The upper half of a toy tank's turret gearbox closes over standing pins and sits on three 5.3 mm deck posts, which come down to 1.3 mm above the joint (z 0) and take 2.6 mm tapping screws from below, at (0, 0), (49.4, 21.3) and (49.4, −20.1). Pins of 2 mm at (44.60, 2.30), (41.46, −7.98) and (28.86, −9.97) rise to z 8.1, with gear hubs ending at 1.1, 4.8 and 4.8; a 3 mm pin at (14.79, −12.20) rises to 9.5, hub top at 6.3, and its 20 mm pinion, z 0.4 to 4.7, must meet the turret ring past the front left corner under up to 17 N. The motor, x 7.5 to 32.6 and y 13.8, is 20.1 mm wide, reaches z 7.55, is held with its axis in the joint by a boss 6.15 mm across and 1.7 long in front and one 10 mm across and 2.1 long behind, flat at z 3.9, and is soldered from above, while the lower half offers round sockets, 2.97 mm wide at the joint and narrowing from 2.37 mm at z −0.3 to 2.31 mm at z −3, at (5.8, 0) and (51.2, −13.4) and a 5 mm wide hook facing down at x 39.9, y 24.5 to 25.2, z −6; 100,000 are needed yearly.

The pins are already fixed below, so this half only has to locate them. Their holes are 0.1 mm over size, in bosses that stop 0.2 mm above each hub and so limit the gears' lift. Ribs 1.6 mm high tie the 2 mm pins' bosses to each other and to the walls. The 3 mm pin carries the ring's load, so its boss also stands 1.4 mm above the plate, for 2.9 mm of hole.

ABS is moulded with a straight pull. At the front left corner the wall is left out up to the plate, and the plate is cut back, so the ring reaches the pinion. A 26.0 × 20.3 mm window clears the motor and opens its tags to the iron.

Two hexagonal pegs, 3 mm long, crush at their corners in the round sockets. A 1.15 mm thick tab, slotted by a blade of the mould, snaps over the hook with 0.2 mm of play. Neither needs a screw.

The part in build123d (millimetres):

```python
"""Upper case. The first deck post, (0, 0) in the brief, lies at (0.6, -25.8) here; z = 0 is the joint in both."""

import math
from build123d import *

def polar(centre, radius, angle):
    return (centre[0] + radius * math.cos(math.radians(angle)), centre[1] + radius * math.sin(math.radians(angle)))


MODULE = 0.5
WORM_PITCH_D = 7  # one start, right hand, 4.1 degrees of lead: it locks itself
WORM_WHEEL_TEETH, FIRST_PINION_TEETH = 32, 14
SECOND_WHEEL_TEETH, SECOND_PINION_TEETH = 29, 18
THIRD_WHEEL_TEETH, THIRD_PINION_TEETH = 33, 12
CLUTCH_TEETH = 45
MOTOR_X, MOTOR_Y = 33.2, -12  # middle of the can's front face
FIRST_BEARING, TRAIN_BEARING = 253, 189  # directions from pin 1 to pin 2, and on to pins 3 and 4
PIN_1 = (45.2, MOTOR_Y - (WORM_PITCH_D + MODULE * WORM_WHEEL_TEETH) / 2)
PIN_2 = polar(PIN_1, MODULE * (FIRST_PINION_TEETH + SECOND_WHEEL_TEETH) / 2, FIRST_BEARING)
PIN_3 = polar(PIN_2, MODULE * (SECOND_PINION_TEETH + THIRD_WHEEL_TEETH) / 2, TRAIN_BEARING)
PIN_4 = polar(PIN_3, MODULE * (THIRD_PINION_TEETH + CLUTCH_TEETH) / 2, TRAIN_BEARING)
HALF = 8  # height of each half
PLATE, WALL = 1.2, 1.3
RIB, INNER_R = 1.1, 0.45
INSIDE = HALF - PLATE
DRAFT, FINE_DRAFT = 1, 0.6
LEFT, RIGHT, FRONT, BACK = -0.5, 54.5, -49, 0
CORNER_R, EDGE_R = 4.5, 0.2
MOUNTS = [(0.6, -25.8), (RIGHT - CORNER_R, BACK - CORNER_R), (RIGHT - CORNER_R, -45.9)]  # on the deck's three posts
END_LUG_R = 4.3
MOUNT_D = 5.7  # takes a post from above and a screw's head from below
MOUNT_PASSAGE_D = 3.1  # for the tank's 2.6 mm tapping screws
MOUNT_TUBE_R = 3.8
MOUNT_FLOOR = 1.3  # under the screw's head and under the post
WORM_BULGE_R, CLUTCH_BULGE_R, BULGE_BLEND_R = 11, 13.6, 2
RECESS_X, RECESS_END = 1, -41  # the lower half's left wall steps in between the lug and the corner
NOSE_X, NOSE_R, NOSE_Y = 0.3, 5.5, -47  # the lower half's front left corner
CUT_CORNER = [(LEFT, -33), (0.4, -33), (0.4, -37.2), (11.3, -46.7), (22.5, -46.9), (36, FRONT)]  # clears the turret ring
OPENING_START, OPENING_END = -34.2, 33.2  # y on the left wall, x on the front wall
WINDOW_X = (7.3, 33.6)
MOTOR_END_PLAY = 0.25  # at each end, between the lower half's saddles
ROOM_WIDTH = 20.6
PANEL_X, PANEL_DEPTH = (10, 22), 0.3  # shallow panel in the lower half's back wall
TOP_BOSS_D, TOP_BOSS_H = 5.5, 1.4
EYE, EYE_D, EYE_HOLE_D, EYE_H = (-1.9, MOTOR_Y), 5.6, 2.2, 3  # on the end wall, for tying the lead
PEGS, SOCKET_D, SOCKET_BOSS_D = [(6.4, -25.8), (51.8, -39.2)], 2.2, 4.2
PEG_LENGTH, POST_D = 3, 2.6  # two hexagonal pegs locate the halves and hold them shut, with about 35 N each
PEG_CRUSH = 0.08  # their corners stand this much over the socket's diameter
LATCH_X, LATCH_DEPTH, NOTCH_W = 40.5, 1.3, 6
LATCH_RECESS_W = 12.2
TAB_W, TAB_T, TAB_LENGTH = 11.4, 1.15, 7.9
HOOK_AT = -6
LATCH_PLAY = 0.2  # the tab's bar snaps in this far under the hook
CRADLE_X, CRADLE_W, CRADLE_PLAY = 49.1, 6.4, 0.5  # backs the worm's far end if a knock bends it
BRACE_H = 1.6  # ribs between the pin bosses
LEAD_IN, BORE_LEAD_IN = 0.3, 0.2
PIN_D, OUTPUT_PIN_D = 2, 3
SLIP = 0.1
BOSS_D, OUTPUT_BOSS_D = 4.2, 6.4
TOP_FLOAT = 0.2
GAP = 0.8  # between wheels that pass over each other: 0.3 of end float, about 0.4 of rocking on the pins, and the rest for the moulds
FACE = 1.8
LOW = -INSIDE + 0.5
THIRD_WHEEL_Z = (LOW, LOW + FACE)
SECOND_WHEEL_Z = (THIRD_WHEEL_Z[1] + GAP, THIRD_WHEEL_Z[1] + GAP + FACE)
WORM_WHEEL_Z = (SECOND_WHEEL_Z[1] + GAP, -SECOND_WHEEL_Z[1] - GAP)
HUB_TOP = 4.8
RECESS_R = 0.3  # in the corners of recesses and pockets
OUTPUT_TOP = 6.3
CAN_LENGTH = 20.1
CAP_LENGTH = 5
NOSE_BOSS_D, NOSE_BOSS_H = 6.15, 1.7
TAIL_BOSS_D, TAIL_BOSS_H, TAIL_FLAT = 10, 2.1, 3.9  # the flat keeps the motor from turning
MOTOR_LENGTH = CAN_LENGTH + CAP_LENGTH
SADDLE_PLAY = 0.2
CRUSH, CRUSH_FLANK, CRUSH_AT, FLAT_CRUSH_Y = 0.05, 30, 45, 2  # four ribs round each of the motor's bosses, two of them in this half, are crushed as the case shuts
WORM_JOURNAL_D = 3.8


def drafted(sketch, start, end, angle=DRAFT):
    """The sketch drawn from height start to height end, narrowing by the draft."""
    with BuildPart() as prism:
        for face in sketch.faces():
            extrude(face if face.normal_at().Z > 0 else -face, abs(end - start), taper=angle)
        if end < start:
            mirror(about=Plane.XY, mode=Mode.REPLACE)
    return Pos(0, 0, start) * prism.part


def turned(profile, at=(0, 0), eased=(), radius=0.0):
    """A solid of revolution about an upright axis, from (radius, height) corners; the eased ones are rounded."""
    with BuildPart() as solid:
        with BuildSketch(Plane.XZ) as section:
            Polygon(*profile, align=None)
            for corner in eased:
                fillet(section.vertices().sort_by_distance((*corner, 0))[0], radius)
        revolve(axis=Axis.Z)
    return Pos(*at) * solid.part


def taper(length, angle=DRAFT):
    return abs(length) * math.tan(math.radians(angle))


def pillar(at, d, start, end, angle=DRAFT):
    """A round boss or core pin, d across at height start and narrowing toward end."""
    return turned([(0, start), (d / 2, start), (d / 2 - taper(end - start, angle), end), (0, end)], at)


def bore(at, d, mouth, end, lead=LEAD_IN, angle=0):
    """A pin hole with a lead-in at its mouth; it is d across at its far end."""
    step, throat = math.copysign(lead, end - mouth), d / 2 + taper(end - mouth, angle)
    return turned([(0, mouth), (throat + lead, mouth), (throat, mouth + step), (d / 2, end), (0, end)], at)


def pocket(sketch, depth):
    """A drafted pocket, sunk from the split, with a rounded floor."""
    with BuildPart() as room:
        add(drafted(sketch, 0, depth))
        floors = room.faces().filter_by(Plane.XY).filter_by(lambda face: abs(face.center().Z) > abs(depth) / 2)
        fillet(floors.edges(), RECESS_R)
    return room.part


def patch(x0, x1, y0, y1):
    with BuildSketch() as plan:
        with Locations(((x0 + x1) / 2, (y0 + y1) / 2)):
            Rectangle(abs(x1 - x0), abs(y1 - y0))
    return plan.sketch


def strip(a, b, width=RIB):
    with BuildSketch() as plan:
        with Locations(((a[0] + b[0]) / 2, (a[1] + b[1]) / 2)):
            Rectangle(math.dist(a, b), width, rotation=math.degrees(math.atan2(b[1] - a[1], b[0] - a[0])))
    return plan.sketch


ROOM_Y = (MOTOR_Y - ROOM_WIDTH / 2, MOTOR_Y + ROOM_WIDTH / 2)
LATCH_FACE = BACK - LATCH_DEPTH


def outline(lower, inset=0.0):
    """The plan of one half at the split. With an inset it is the plan of the inside, which in the upper half runs out through the opening."""
    left, right, front, back = LEFT + inset, RIGHT - inset, FRONT + inset, BACK - inset
    far_side = [(MOUNTS[2][0], front), (right, MOUNTS[2][1]), (right, back), (left, back)]
    recess = RECESS_X + inset
    with BuildSketch() as plan:
        if lower:
            nose = [(recess, NOSE_Y + inset)] if inset else [(recess, RECESS_END), (NOSE_X, RECESS_END), (NOSE_X, NOSE_Y)]
            Polygon((left, MOUNTS[0][1]), (recess, MOUNTS[0][1]), *nose, (PIN_4[0], NOSE_Y + inset), (PIN_4[0], front), *far_side, align=None)
            fillet(plan.vertices().sort_by_distance((*nose[-1], 0))[0], NOSE_R - inset)
        elif inset:
            (x0, y0), (x1, y1) = CUT_CORNER[-2:]
            step, rise = CUT_CORNER[1][0] + inset, (x1 - OPENING_END) * (y0 - y1) / (x1 - x0)
            Polygon((left, MOUNTS[0][1]), (step, MOUNTS[0][1]), (step, OPENING_START), (LEFT - WALL, OPENING_START), (LEFT - WALL, FRONT - WALL),
                    (OPENING_END, FRONT - WALL), (OPENING_END, front + rise), (x1, front), *far_side, align=None)
        else:
            Polygon(*CUT_CORNER, *far_side, align=None)
        fillet(plan.vertices().group_by(Axis.Y)[-1], CORNER_R - inset)
        with Locations(PIN_1):
            Circle(WORM_BULGE_R - inset)
        if lower:
            with Locations(PIN_4):
                Circle(CLUTCH_BULGE_R - inset)
        if not inset:
            corners = [(RIGHT, PIN_1[1] + side * WORM_BULGE_R / 2) for side in (1, -1)] + ([(PIN_4[0] + CLUTCH_BULGE_R / 2, FRONT)] if lower else [])
            fillet([plan.vertices().sort_by_distance((*corner, 0))[0] for corner in corners], BULGE_BLEND_R)
            with Locations(MOUNTS[0]):
                Circle(END_LUG_R)
            with Locations(MOUNTS[2]):
                Circle(CORNER_R)
        if lower or inset:
            reach = (LATCH_RECESS_W if lower else NOTCH_W) / 2 + inset
            add(patch(LATCH_X - reach, LATCH_X + reach, LATCH_FACE - inset, BACK + 1), mode=Mode.SUBTRACT)
        if lower and not inset:
            add(patch(*PANEL_X, BACK - PANEL_DEPTH, BACK + 1), mode=Mode.SUBTRACT)
    return plan.sketch


def motor_span(lower):
    return (MOTOR_X - MOTOR_LENGTH - MOTOR_END_PLAY, MOTOR_X + MOTOR_END_PLAY) if lower else WINDOW_X


def rooms(lower):
    """The pockets of one half: the gear room, and the room behind the motor's rear saddle."""
    rear, fore = motor_span(lower)
    with BuildSketch() as plan:
        add(outline(lower, WALL))
        with Locations(*MOUNTS):
            Circle(MOUNT_TUBE_R, mode=Mode.SUBTRACT)
        add(patch(rear - WALL, fore + WALL, ROOM_Y[0] - RIB, BACK), mode=Mode.SUBTRACT)  # walls round the motor
        add(patch(LEFT, rear, ROOM_Y[0] - RIB, ROOM_Y[0]), mode=Mode.SUBTRACT)
        add(patch(CRADLE_X, CRADLE_X + WALL, MOTOR_Y - CRADLE_W / 2, MOUNTS[1][1]), mode=Mode.SUBTRACT)
        with Locations(*PEGS):
            Circle((SOCKET_BOSS_D if lower else POST_D) / 2, mode=Mode.SUBTRACT)
        add(strip(PEGS[0], (PEGS[0][0], ROOM_Y[0])), mode=Mode.SUBTRACT)
        if not lower:
            add(strip(PEGS[0], MOUNTS[0]), mode=Mode.SUBTRACT)
    with BuildSketch() as eased:
        for face in plan.faces().filter_by(lambda f: f.area > 10):
            add(offset(offset(face, -INNER_R, mode=Mode.PRIVATE), INNER_R, mode=Mode.PRIVATE))
    return eased.sketch


def motor_room(lower):
    return patch(*motor_span(lower), *ROOM_Y)


def crush_rib():
    """The section of a rib, with its ridge at the origin and its foot toward +x."""
    height = CRUSH + SADDLE_PLAY
    half = height / math.tan(math.radians(CRUSH_FLANK))
    with BuildSketch() as section:
        Polygon((0, 0), (height, -half), (height, half), align=None)
    return section.sketch


def saddles():
    """Seats for the motor's two bosses, with their crush ribs, and for the worm's far end."""
    rib = crush_rib()
    with BuildPart() as seats:
        with BuildSketch(Plane.YZ.offset(MOTOR_X - MOTOR_LENGTH)):
            with Locations((MOTOR_Y, 0)):
                Circle((TAIL_BOSS_D + SADDLE_PLAY) / 2)
                with PolarLocations(TAIL_BOSS_D / 2 - CRUSH, 2, 180 + CRUSH_AT, 180):
                    add(rib, mode=Mode.SUBTRACT)
            add(patch(*ROOM_Y, TAIL_FLAT + SADDLE_PLAY / 2, HALF), mode=Mode.SUBTRACT)
            with Locations(*[(MOTOR_Y + side * FLAT_CRUSH_Y, TAIL_FLAT - CRUSH) for side in (1, -1)]):
                add(rib, rotation=90, mode=Mode.SUBTRACT)
        extrude(amount=-TAIL_BOSS_H - 1)
        with BuildSketch(Plane.YZ.offset(MOTOR_X)):
            with Locations((MOTOR_Y, 0)):
                Circle((NOSE_BOSS_D + SADDLE_PLAY) / 2)
                with PolarLocations(NOSE_BOSS_D / 2 - CRUSH, 4, CRUSH_AT):
                    add(rib, mode=Mode.SUBTRACT)
        extrude(amount=NOSE_BOSS_H + 1)
        with BuildSketch(Plane.YZ.offset(CRADLE_X - 0.5)):
            with Locations((MOTOR_Y, 0)):
                Circle((WORM_JOURNAL_D + CRADLE_PLAY) / 2)
        extrude(amount=WALL + 1)
    return seats.part


def mount_bore(at, way):
    return pillar(at, MOUNT_D, way * HALF, way * MOUNT_FLOOR)


def notch():
    """The groove in the upper half's back wall, which runs on down as the slot of the latch."""
    return drafted(patch(LATCH_X - NOTCH_W / 2, LATCH_X + NOTCH_W / 2, LATCH_FACE - taper(HALF, FINE_DRAFT), BACK + 2), HALF, HOOK_AT - LATCH_PLAY, FINE_DRAFT)


def peg(at):
    """A hexagonal peg with a lead-in; its corners crush in the round socket."""
    r = (SOCKET_D + PEG_CRUSH) / 2 + taper(HALF, FINE_DRAFT)
    tip = r - taper(PEG_LENGTH, FINE_DRAFT)
    with BuildPart() as stud:
        with BuildSketch() as section:
            RegularPolygon(r + 0.01, 6)
        add(drafted(section.sketch, 0, -PEG_LENGTH, FINE_DRAFT))
        add(turned([(0, 0), (r, 0), (tip, LEAD_IN - PEG_LENGTH), (tip - LEAD_IN, -PEG_LENGTH), (0, -PEG_LENGTH)]), mode=Mode.INTERSECT)
    return Pos(*at) * stud.part


with BuildPart() as case:
    add(drafted(outline(False), 0, HALF))
    fillet(case.faces().sort_by(Axis.Z)[-1].edges(), EDGE_R)
    add(pillar(EYE, EYE_D, 0, EYE_H))
    add(pillar(EYE, EYE_HOLE_D, EYE_H, 0), mode=Mode.SUBTRACT)
    add(pillar(PIN_4, TOP_BOSS_D, HALF, HALF + TOP_BOSS_H))
    fillet(case.faces().sort_by(Axis.Z)[-1].edges(), EDGE_R)
    # gear room with the output opening, motor room and window
    add(pocket(rooms(False), INSIDE), mode=Mode.SUBTRACT)
    add(drafted(motor_room(False), 0, HALF), mode=Mode.SUBTRACT)
    add(saddles(), mode=Mode.SUBTRACT)
    # pin bosses, braced to each other and to the walls
    for a, b in [(PIN_1, PIN_2), (PIN_2, PIN_3), (PIN_1, (WINDOW_X[1] + WALL / 2, ROOM_Y[0])), (PIN_1, (PIN_1[0] + WORM_BULGE_R - WALL / 2, PIN_1[1])),
                 (PIN_2, (PIN_2[0], FRONT + WALL / 2)), (PIN_3, (PIN_3[0], ROOM_Y[0] - RIB / 2))]:
        add(drafted(strip(a, b), INSIDE, INSIDE - BRACE_H))
    for pin, face in [(PIN_1, WORM_WHEEL_Z[1]), (PIN_2, HUB_TOP), (PIN_3, HUB_TOP)]:
        add(pillar(pin, BOSS_D, INSIDE, face + TOP_FLOAT))
        add(bore(pin, PIN_D + SLIP, face + TOP_FLOAT, HALF, angle=FINE_DRAFT), mode=Mode.SUBTRACT)
    add(pillar(PIN_4, OUTPUT_BOSS_D, INSIDE, OUTPUT_TOP + TOP_FLOAT))
    add(bore(PIN_4, OUTPUT_PIN_D + SLIP, OUTPUT_TOP + TOP_FLOAT, HALF + TOP_BOSS_H), mode=Mode.SUBTRACT)
    add(bore(PIN_4, OUTPUT_PIN_D + SLIP, HALF + TOP_BOSS_H, HALF, BORE_LEAD_IN), mode=Mode.SUBTRACT)
    # pegs on their posts
    add([peg(at) for at in PEGS])
    # sockets for the deck's posts
    for mount in MOUNTS:
        add(mount_bore(mount, 1), mode=Mode.SUBTRACT)
        add(pillar(mount, MOUNT_PASSAGE_D, MOUNT_FLOOR, 0), mode=Mode.SUBTRACT)
    # latch: a slotted tab that snaps over the lower half's hook
    add(drafted(patch(LATCH_X - TAB_W / 2, LATCH_X + TAB_W / 2, BACK - TAB_T, BACK), 0, -TAB_LENGTH, FINE_DRAFT))
    add(notch(), mode=Mode.SUBTRACT)

result = case.part
```
